Needed: 3,000 small dummy tool boxes a year for the rear panel of a model tank.

Datum: the fixing screw's axis, on the panel's outer face.

- The panel is 2 mm thick. An M2 × 6 screw comes through it from inside.
- A 2.3 mm locating hole lies 8 mm to the right, seen from behind the tank, level with the screw.
- An air cleaner's lowest point is 5.8 mm above the datum. A mud flap's hinge leaf reaches up to 5.7 mm below it.
- The box should stand out about 20 mm and look like a sheet-metal box with a lid.
- It must survive being bumped into furniture and picked up by, and should carry no needless weight.

Bumps and handling call for metal, and the lid's edges are fine detail, so the box is a zinc die casting. It parts on the face that meets the panel.

It stands out 21 mm and is 22 mm wide and 10 mm high over its lips, which leaves 0.8 mm above and 0.7 mm below. Lips at top and bottom suggest the lid and floor, with gussets at the sides.

Two pockets, 18.5 mm deep, are cored from the panel side, where they don't show. They leave walls of about 1.4 mm, or 3.5 mm on the peg's side, and a 4.2 mm rib down the middle. The rib takes the M2 thread, tapped 5 mm deep for the 4 mm of screw that comes through. A cast peg, 2 mm across and 1.8 mm long, enters the locating hole and stops the box from turning on its single screw.

The model, in FreeCAD:

```python
"""Tool box."""

from math import radians, tan

import FreeCAD as App
import Part
from FreeCAD import Vector

DRAFT = 1.5
TAP_DRILL = {2: 1.6, 3: 2.5, 4: 3.3, 5: 4.2}
BOX_SIZE = (20.5, 22, 9.6)
BOX_PEG_Y = 8
DOWEL_D, DOWEL_L = 2, 1.8  # cast peg that enters the panel's locating hole

X_AXIS = Vector(1, 0, 0)


def fitting_hole(y, z, depth=6.5, tap=2, tap_depth=5, angle=118):
    """A drilled and tapped hole along x; angle: the drill's point."""
    r = TAP_DRILL[tap] / 2
    thread = Part.makeCylinder(tap / 2, tap_depth, Vector(0, y, z), X_AXIS)
    drill = Part.makeCylinder(r, depth, Vector(0, y, z), X_AXIS)
    point = Part.makeCone(r, 0, r * tan(radians(90 - angle / 2)), Vector(depth, y, z), X_AXIS)
    return thread.multiFuse([drill, point])


def drafted_block(width, height, length, taper, y=0, z=0):
    """A block along x from x = 0, centred on (y, z), its sides narrowing by taper degrees."""
    w, h = width / 2, height / 2
    inset = length * tan(radians(taper))
    block = Part.makeWedge(
        -w, 0, -h, -h + inset, -w + inset,
        w, length, h, h - inset, w - inset,
    )
    block.Placement = App.Placement(Vector(0, y, z), App.Rotation(Vector(0, 0, 1), -90))
    return block


def cast_tool_box():
    length, width, height = BOX_SIZE
    box = drafted_block(width - 1.6, height, length, 1)

    # lips of lid and floor
    for z in (-1, 1):
        lip = drafted_block(width, 1.6, length + 0.5, 1, z=z * (height / 2 - 0.6))
        box = box.fuse(lip)

    # side gussets
    profile = Part.makePolygon([
        Vector(0, -width / 2, height / 2 - 1),
        Vector(0, -width / 2, 1 - height / 2),
        Vector(length - 1, -width / 2, 1 - height / 2),
        Vector(0, -width / 2, height / 2 - 1),
    ])
    wedge = Part.Face(profile).extrude(Vector(0, width, 0))
    gussets = drafted_block(width - 0.8, height - 1, length, 1).common(wedge)
    box = box.fuse(gussets)

    # cored from the panel side
    for start, end in [(-(width - 4.4) / 2, -4.2 / 2), (4.2 / 2, BOX_PEG_Y + 1 - 4.6 / 2)]:
        core = drafted_block(end - start, height - 2.8, length - 2, DRAFT, y=(start + end) / 2)
        box = box.cut(core)

    peg = Part.makeCylinder(DOWEL_D / 2, DOWEL_L, Vector(-DOWEL_L, BOX_PEG_Y, 0), X_AXIS)
    return box.fuse(peg)


result = cast_tool_box().cut(fitting_hole(0, 0)).removeSplitter()
Part.show(result)
```
